The moving bar of a torch lifter slides 100 mm through a 25 mm bronze bush and a felt wiper, among sparks and metal dust, and carries 3 kg hung 100 mm to one side; a crash pushes up on that load with 390 N. Heights count from the box's underside at the top of the stroke: a guide block sits on the bar's head at 141.5 mm, with a 25 mm skirt reaching 2 mm down round it and four M3 screws on a 16 mm circle that enter 4.5 mm; between block and head a lead nut floats with 0.2 mm of end play, its 10.2 mm body reaching up to 10 mm down into the bar, and an 8 mm screw hangs down inside to 26 mm. The guide's flange ends at -7 mm, and below it a 12 mm thick split clamp for 25 mm round bar must still fit after 2 mm of upward overtravel; a pressed plug, 20.055 mm across and 5 mm high, closes the foot, and 1,500 bars are needed each year.

Sliding in dust calls for a hard, smooth surface. The ram is C45, turned, centreless ground to 24.94 mm and hard chromed, which brings it to about 24.97 mm and leaves 0.03 mm of play in the bush.

It is 165.5 mm long, so the foot hangs 24 mm below the box. That leaves 15 mm under the flange at the upper stop, enough for the clamp above the 1 mm chamfer.

A 19 mm bore makes room for the lead screw and saves mass, with a 3 mm wall left. In a crash, 390 N × 100 mm = 39 N m puts about 39 MPa of bending stress on this section.

The top 16 mm stay thicker, bored to 10.7 mm, which gives the nut's body 0.25 mm of float all round. This head holds the four M3 threads, 7 mm deep, with 3 mm of metal outside them. At the foot, a 20 mm seat ends in a step that stops the plug.

The model, in CadQuery:

```python
"""Ram. z = 0 is its foot, which hangs 24 mm below the box's underside at the top of the stroke."""

from math import cos, radians, sin, tan
import cadquery as cq

EDGE = 0.3
PITCH = {2: 0.4, 3: 0.5, 4: 0.7, 6: 1.0}
NUT_D = 10.2
NUT_PCD = 16
NUT_HOLES = [(NUT_PCD / 2 * cos(radians(a)), NUT_PCD / 2 * sin(radians(a))) for a in range(45, 360, 90)]
NUT_FLOAT = 0.25
NUT_SEAT = NUT_D + 2 * NUT_FLOAT
RAM_D, RAM_OUT, RAM_CHAMFER = 25, 24, 1
RAM_PLAY = 0.06  # 0.03 once it is chromed
RAM_TOP = 141.5
RAM_L = RAM_OUT + RAM_TOP
RAM_BORE, RAM_HEAD, RAM_TAP, RAM_DRILL = 19, 16, 7, 9
PLUG_D = 20
PLUG_H = 5


def half_section(*corners):
    """The section of a turned piece, from (diameter, height) corners."""
    return cq.Workplane("XZ").polyline([(d / 2, z) for d, z in corners]).close()


def tapped_holes(body, points, d, tapped, drilled):
    """Blind tapped holes in the top of the body."""
    top = body.faces(">Z").workplane(origin=(0, 0, RAM_L))
    body = top.pushPoints(points).hole(d - PITCH[d], drilled)
    top = body.faces(">Z").workplane(origin=(0, 0, RAM_L))
    return top.pushPoints(points).hole(d, tapped)


ram = cq.Workplane("XY").circle((RAM_D - RAM_PLAY) / 2).extrude(RAM_L).faces("<Z").edges().chamfer(RAM_CHAMFER)

# Plug seat, drilled hollow with its 140 degree point, room for the nut
point = (RAM_BORE - NUT_SEAT) / 2 * tan(radians(20))
hollow = half_section(
    (0, 0), (PLUG_D + 2 * EDGE, 0), (PLUG_D, EDGE), (PLUG_D, PLUG_H), (RAM_BORE, PLUG_H), (RAM_BORE, RAM_L - RAM_HEAD),
    (NUT_SEAT, RAM_L - RAM_HEAD + point), (NUT_SEAT, RAM_L), (0, RAM_L),
).revolve(360, (0, 0, 0), (0, 1, 0))
ram = ram.cut(hollow).faces(">Z").edges().chamfer(EDGE)

result = tapped_holes(ram, NUT_HOLES, 3, RAM_TAP, RAM_DRILL)
```
